The dirt bin of a vacuum robot has a tray below, a lid above and this wall between them. Cleaners must see the dirt level through it. Coordinates: x from the centre plane, y forward, z up from the floor, in mm.

- The outside continues the robot's shape. At z 151.3: half width 153.6, rear at y -184.6, rear corners R68. At z 271: 117, -150 and R45. Straight between.
- In front, between the sides, stay behind y = -25, where battery straps end. The sides run on to the edge of the robot's shell, which climbs from about y -20 at z 168 to y 6 at z 271.
- Tray: joins at z 151.3, climbing ahead of y -62 to about z 166 at the front; 2.9 mm screws from below at (±51, -175), (±141.5, -126) and (±143, -72). Six fingers of the tray, at x ±35, ±69 and ±103, stand 0.35 mm behind the front wall up to z 170 and bear its foot against the suction.
- Lid: lies on z 271. A skirt under it reaches down to z 267 just inside the wall, and bears the front's rim against the suction. Two hooks, 12 wide, on the centre plane, reach out to y -146.1 and -29.9, with their upper faces at z 268.2. They carry about 2 kg when the bin is lifted.
- Suction inside: up to 20 kPa.
- Survives being dropped; 3,000 a year.

A see-through wall that survives drops points to polycarbonate, smoked and injection moulded. The body is wider at the foot, so the core draws out downward and the leaning walls are their own draft. They are 3.4 mm thick.

Large round corners stiffen the sides and rear against suction; the wide, flat front has none at its foot. It thickens from about 2 mm low down to 4 mm at the rim, as the core's draft wants, and has six upright ribs, mostly 34 mm apart. At 20 kPa a rib carries 0.02 x 34 = 0.68 N/mm. Even over the front's full height of about 106 mm, of which the tray's fingers and the lid's skirt leave only 97 mm free, that gives some 15 MPa at its edge. That is well under the material's yield.

Six screw pilots, 12 mm deep, run up into slim bosses that merge into the leaning walls above.

At the rim, front and rear, a lip 30 mm wide and 2.5 mm thick at its edge gives the lid's hooks 1.6 mm of hold. Its underside rises 0.3 mm toward the wall. The front hook comes within 0.2 mm of the wall, and under a level lip it would ride on the round in the corner; so it bears on the lip's edge instead.

Polycarbonate cracks from sharp inner corners when it is dropped. So they are rounded to R0.5 where the front meets the sides and under the lips, and along the ribs' roots from R1.5 at the foot to R0.5 at the top. A note on the drawing asks R0.5 of the short corners that the program leaves plain: at the ribs' upper ends, at the lips' ends and where the screw bosses run into the walls.

The part in CadQuery (millimetres):

```python
"""Bin body."""

import math
import cadquery as cq

WALL = 2.5
SEAM = 0.3  # gap between covers
PILOT = 2.3
SIDES = (1, -1)  # right, left


def both(half):
    """A symmetric outline from the corners of its right half."""
    return [*half, *((-c[0], *c[1:]) for c in reversed(half))]


def pairs(*places):
    return [(s * u, *rest) for u, *rest in places for s in SIDES]


RIM_Z = 147
BIN_EDGE = [(-95, RIM_Z), (-62, RIM_Z), (-30, 156), (-9, 180), (0, 215), (5, 265), (10, 310), (17, 340)]  # (y, z)
BIN_LOW, BIN_SEAM = 151.3, 271
BIN_FRONT = -26
BIN_FOOT, BIN_NECK = (153.6, -184.6, 68), (117, -150, 45)  # half width, y of the rear, corner radius
BIN_WALL = 3.4
ROUND = 0.5  # of inner corners: polycarbonate cracks from sharp ones
TRAY_SCREWS = pairs((51, -175), (141.5, -126), (143, -72))
BIN_MID = (BIN_FRONT + BIN_NECK[1]) / 2
WALL_RIBS = (18, 52, 86)


def slope(degrees):
    return math.tan(math.radians(degrees))


def outline(plane, corners):
    """A closed outline through corners (u, v, radius) on a workplane."""
    points, runs = [cq.Vector(*c[:2]) for c in corners], []
    for i, (point, corner) in enumerate(zip(points, corners)):
        if len(corner) > 2:
            a = (point - points[i - 1]).normalized()
            b = (points[(i + 1) % len(points)] - point).normalized()
            r, turn = corner[2], a.getAngle(b)
            reach, sag = r * math.tan(turn / 2), r / math.cos(turn / 2) - r
            runs.append([point - a * reach, point + (b - a).normalized() * sag, point + b * reach])
        else:
            runs.append([point])
    path = plane.moveTo(runs[0][0].x, runs[0][0].y)
    for i, run in enumerate(runs):
        if i > 0:
            path = path.lineTo(run[0].x, run[0].y)
        if len(run) == 3:
            path = path.threePointArc(run[1], run[2])
    return path.close()


def stack(*levels):
    """A ruled loft through levels (z, corners)."""
    wires = [outline(cq.Workplane("XY", origin=(0, 0, z)), corners).val() for z, corners in levels]
    return cq.Solid.makeLoft(wires, True)


def eased(points, passes=2):
    """A control polygon with its corners cut away to a smooth run of points."""
    for _ in range(passes):
        points = [points[0], *[a + (b - a) * t for a, b in zip(points, points[1:]) for t in (0.25, 0.75)][1:-1], points[-1]]
    return points


def bin_room(grow=0):
    """All that lies above and behind the edge which the bin shares with the shell."""
    points = [cq.Vector(0, y - grow * (z > RIM_Z), z + grow * (y < 0)) for y, z in BIN_EDGE]
    line = cq.Edge.makeSplineApprox(eased(points, 3), tol=0.05, maxDeg=3)
    a, b = line.startPoint(), line.endPoint()
    rest = cq.Wire.makePolygon([b, cq.Vector(0, -220, b.z), cq.Vector(0, -220, a.z), a])
    wire = cq.Wire.assembleEdges([line, *rest.Edges()])
    return cq.Solid.extrudeLinear(wire, [], cq.Vector(400, 0, 0)).translate(cq.Vector(-200, 0, 0))


def bin_sizes():
    """The z, half width, y of the rear and corner radius just below the bin's foot and just above its seam."""
    return [
        (BIN_LOW + t * (BIN_SEAM - BIN_LOW), *(a + (b - a) * t for a, b in zip(BIN_FOOT, BIN_NECK)))
        for t in (-0.05, 1.05)
    ]


def bin_hull(front=30):
    """The outside of the bin's leaning walls."""
    return stack(*((z, both([(half, rear, r), (half, front)])) for z, half, rear, r in bin_sizes()))


def bin_front(z):
    """The y of the inside and the outside of the wall that faces the battery straps: it thickens upward from its foot, and at the seam its outside is 0.4 ahead of BIN_FRONT."""
    drop = (BIN_SEAM - z) * slope(0.55)
    return BIN_FRONT - 3.715 + drop, BIN_FRONT + 0.4 - drop


def bin_rooms():
    """The rooms behind and ahead of the front wall, between the leaning walls; their corners along it are rounded."""
    inset, behind, ahead = BIN_WALL * math.hypot(1, (BIN_FOOT[0] - BIN_NECK[0]) / (BIN_SEAM - BIN_LOW)), [], []
    for z, half, rear, r in bin_sizes():
        inside, outside = bin_front(z)
        half -= inset
        behind.append((z, both([(half, rear + inset, r - inset), (half, inside, ROUND)])))
        ahead.append((z, both([(half, 40), (half, outside, ROUND)])))
    return stack(*behind), stack(*ahead)


def wall_rib():
    """A rib of the front wall, at x = 0."""
    foot, top = 162, BIN_SEAM - 5  # the ribs start below the front wall's foot
    root = bin_front(foot)[0] + 0.02  # the rounds end just inside the wall
    levels = []
    for z in (foot, top):
        grow = (z - foot) * slope(0.55)  # the draft takes 1 off its rounds on the way up
        levels.append((z, both([
            (0.7 + grow, BIN_FRONT - 10 - grow),
            (0.7 + grow, root - grow, ROUND + 1 - grow),
            (3 + grow, root - grow),
            (3 + grow, BIN_FRONT + grow),
        ])))
    return stack(*levels)


def make_bin_body():
    low, top = BIN_SEAM - WALL, BIN_SEAM + 1  # the seam trims the lips
    rib = wall_rib()
    ribs = [rib.translate(cq.Vector(s * x, 0, 0)) for x in WALL_RIBS for s in SIDES]

    # Lips for the lid's hooks, drawn from BIN_MID outward: they rise toward the wall, so that a hook clears the round
    lips = []
    for s, wall, lean in ((1, 58.33, 0.01), (-1, 59.1, 0.38)):
        profile = [(56.5, top), (56.5, low), (wall, low + 0.3, ROUND), (wall + lean, low - 1), (60.5, low - 1), (60.5, top)]
        corners = [(BIN_MID + s * v, *rest) for v, *rest in profile]
        lips.append(outline(cq.Workplane("YZ", origin=(-15, 0, 0)), corners).extrude(30).val())

    # Drafted bosses for the tray's screws
    height = 200 - BIN_LOW
    bosses = [
        cq.Solid.makeCone(2.8, 2.8 + height * slope(0.6), height, cq.Vector(x, y, BIN_LOW), cq.Vector(0, 0, 1))
        for x, y in TRAY_SCREWS
    ]

    # A screw's pilot hole with its lead-in; a deep one tapers
    depth = 12
    taper = depth * slope(0.6)
    pilot = (
        cq.Workplane("XZ")
        .polyline([
            (0, BIN_LOW - 0.2),
            ((PILOT + 1) / 2, BIN_LOW - 0.2),
            ((PILOT + taper) / 2, BIN_LOW + 0.3),
            ((PILOT - taper) / 2, BIN_LOW + depth),
            (0, BIN_LOW + depth),
        ])
        .close()
        .revolve(360, (0, 0, 0), (0, 1, 0))
    )

    behind, ahead = bin_rooms()
    room = bin_room(SEAM).translate(cq.Vector(0, 0, BIN_LOW - RIM_Z - SEAM))
    below_seam = cq.Workplane("XY").box(340, 240, BIN_SEAM, centered=False).translate((-170, -200, 0))
    body = (
        cq.Workplane(obj=bin_hull())
        .cut(behind.cut(*ribs, *lips, *bosses))
        .cut(ahead)
        .intersect(below_seam.intersect(room))
    )
    for x, y in TRAY_SCREWS:
        body = body.cut(pilot.translate((x, y, 0)))
    return body


result = make_bin_body()
```
